- Holds the foot of a lift-off battery door in the side cover of a warehouse truck. A lock holds the top.
- Datum: the middle of the door's lower edge.
- Door: 2 mm steel sheet, 236 mm wide, about 2.2 kg. It lies flush in the opening of a cover of the same thickness.
- Below the opening the cover goes on for 21 mm.
- Opening the door: its top tips outward, then the door is lifted by 11 mm and taken away.
- A battery tray's edge lies 10 mm behind the cover's inner face.
- No fixing may show outside. 300 a year; the door is opened by hire customers.

The door needs no hinge if its foot is caught behind the cover. A flat strip fixed inside the door does that: its lower edge hangs about 8 mm below the door's and sits behind the cover's sheet. The 11 mm lift clears it.

The strip is 160 mm long, two thirds of the door's width, so the door cannot twist out at one corner. It is 38 mm high, which leaves about 30 mm lying on the door for spot welds. They are made with a broad, flat electrode on the outside, which keeps their marks shallow, and the marks are dressed before painting so that they don't show.

I cut it from the same 2 mm DC01 as the door. It then lies flat against both sheets without a joggle, and leaves 8 mm to the battery tray. The strip has no bends or holes, so it can be cut beside the door from the same sheet.

The model, in OpenSCAD:

```openscad
// Door hook, in the truck's axes: X forward, Y to the left, Z up from the floor. The middle of the door's lower edge is at x = -817.5, z = 222.3, and the door's inner face at y = -421.
// Drawn upright; in place it tilts with the door's foot, which leans outward by 4 degrees below a crease above the strip

$fn = 96;

SHEET_T = 2;
COVER_Y = 421;
DOOR_X = [-938, -697];
DOOR_Z = [222, 835];

function middle(span) = (span[0] + span[1]) / 2;
function size(span) = span[1] - span[0];
function about(centre, width) = [centre - width / 2, centre + width / 2];

module brick(x, y, z) {
    translate([x[0], y[0], z[0]])
        cube([size(x), size(y), size(z)]);
}

x = about(middle(DOOR_X), 160);
y = [-COVER_Y, -COVER_Y + SHEET_T];
z = [DOOR_Z[0] - 8, DOOR_Z[0] + 30];

brick(x, y, z);
```
